- Catches spills under a shaft full of microplates: at least 150 ml, drawn out at the back and emptied without tools.
- Datum: outer face of the rear panel, on the centre line.
- The panel has a window 85 mm wide and 23 mm high, its lower edge 1.5 mm below the runners' ledges.
- Two runners carry the tray. Their grooves are 84.6 mm apart at the bottom and 20.6 mm high, with ledges 4.2 mm wide.
- Drips fall up to 151.5 mm inward of the datum and up to 38.1 mm either side of centre.
- The lift's drive begins 165 mm inward.
- Water, detergent and 70% ethanol; 10 to 40 °C.
- 150 a year, with no budget for a mould.

A mould is ruled out, so I mill the tray from solid polypropylene. It stands up to ethanol and has no seam to leak.

The body is 84 mm wide and 20 mm high, 0.3 mm clear of the runners at each side and 0.6 mm above. It reaches 161 mm inward. With 2.5 mm walls, the well lies under every drip: 39.5 mm either side of centre and 158.5 mm inward.

The well is 79 × 156 × 17 mm, about 200 ml to the brim. Its corners have a 7 mm radius, which suits a stout cutter and a wiping cloth. The floor is 3 mm thick.

Outside the panel a 4 mm face rises to 26 mm. Its top strip overlaps the panel above the window and stops the tray. An upright pull 10 mm wide stands 16 mm out from the face, enough for finger and thumb.

The part in build123d (millimetres):

```python
"""Drip tray. Holds 200 ml. It reaches in under the shaft through the rear panel's window, and is drawn out at the back by its pull."""

from build123d import *

TRAY_W = 84
TRAY_L = 161
TRAY_H = 20
TRAY_WALL = 2.5
TRAY_FLOOR = 3
TRAY_FACE, TRAY_PULL, TRAY_R = (4, 26), (10, 20), 7       # the face's thickness and height; the pull's width and length


def rounded(corners):
    """A face from corners (x, y, radius)."""
    with BuildSketch() as face:
        Polygon(*[c[:2] for c in corners], align=None)
        for x, y, radius in corners:
            if radius:
                fillet(face.vertices().sort_by_distance((x, y, 0))[0], radius)
    return face.sketch


def tray_outline():
    x, face, (pull, end) = TRAY_W / 2, TRAY_FACE[0], TRAY_PULL
    half = [(x, -TRAY_L, 5), (x, face, 1), (pull / 2, face, TRAY_R), (pull / 2, end, 3)]
    return rounded(half + [(-u, v, r) for u, v, r in reversed(half)])


TRAY_WELL = (TRAY_W - 2 * TRAY_WALL, TRAY_L - 2 * TRAY_WALL)

with BuildPart() as tray:
    extrude(tray_outline(), TRAY_FACE[1])
    with Locations((0, 0, TRAY_H)):
        Box(TRAY_W, TRAY_L, TRAY_FACE[1], align=(Align.CENTER, Align.MAX, Align.MIN), mode=Mode.SUBTRACT)
    with BuildSketch(Plane.XY.offset(TRAY_FLOOR)), Locations((0, -TRAY_L / 2)):
        RectangleRounded(*TRAY_WELL, TRAY_R)
    extrude(amount=TRAY_H, mode=Mode.SUBTRACT)

result = tray.part
```
